In the bottom bay of an outdoor cooler, a centrifugal fan hangs between two uprights. Design the upright; the same piece serves left and right.

Datum: the upright's centre line, and the underside of the case.

- Stands between the base's upper face at 1.2 mm and the shelf's underside at 373.8 mm, and is fixed to both
- The fan bracket bolts flat to the rear face with M4 studs on the centre line, 70 and 270 mm up
- Fan: 2.6 kg, 2500 rpm, 0.35 N m, shared by two uprights
- Beside the left upright, a compressor bed's foot ends 15 mm from the centre line
- Rain and spray reach the bay
- 4,000 a year

A flat strip would let the fan rock to and fro, so the upright becomes a channel: a 24 mm web with two 12 mm legs in 1.2 mm sheet. Its second moment of area is roughly 750 mm⁴, against 3.5 for the bare strip. The 24 mm width leaves 3 mm beside the compressor bed.

The legs point forward, which keeps the rear face flat for the fan bracket. Two 4 mm holes take press-in M4 studs.

At each end a tab 18 mm long is bent forward for spot welds to base and shelf. It is 14.4 mm wide, narrower than the flat between the legs' bends, so the folds don't run into each other.

Laser and press brake make it from galvanised steel without special tools. It is coated with the welded case, as the bay is wet.

The part in CadQuery (millimetres):

```python
"""Fan rail."""

import cadquery as cq

SHEET = 1.2  # every bend has an inside radius of one thickness
FOLD = 2 * SHEET
WELD_FLANGE = 18
STUD_HOLE = 4
OUTER_FAN = (105, 170)
POST_PITCH = 200
FAN_RAIL_W = 24
FAN_RAIL_LEG = 12
SHELF_Z = 375

FAN_RAIL_ZS = [OUTER_FAN[1] + s * POST_PITCH / 2 for s in (-1, 1)]


def channel(width, leg, length):
    """A bent channel along z, its back on y = 0 and its legs forward; all sizes are outside."""
    outer = (
        cq.Workplane("XY")
        .box(width, leg, length, centered=(True, False, True))
        .translate((0, -leg, 0))
        .edges("|Z and >Y")
        .fillet(FOLD)
    )
    inner = (
        cq.Workplane("XY")
        .box(width - 2 * SHEET, leg, length + 2, centered=(True, False, True))
        .translate((0, -leg - SHEET, 0))
        .edges("|Z and >Y")
        .fillet(SHEET)
    )
    return outer.cut(inner)


height = SHELF_Z - 2 * SHEET
rail = channel(FAN_RAIL_W, FAN_RAIL_LEG, height - 2 * FOLD)

# the weld tabs at the two ends, clear of the bends of the legs
tabs = channel(height, WELD_FLANGE, FAN_RAIL_W - 4 * FOLD).rotate((0, 0, 0), (0, 1, 0), 90)

stud_holes = (
    cq.Workplane("XZ")
    .pushPoints([(0, z) for z in FAN_RAIL_ZS])
    .circle(STUD_HOLE / 2)
    .extrude(SHEET)
)

result = rail.union(tabs).translate((0, 0, SHELF_Z / 2)).cut(stud_holes)
```
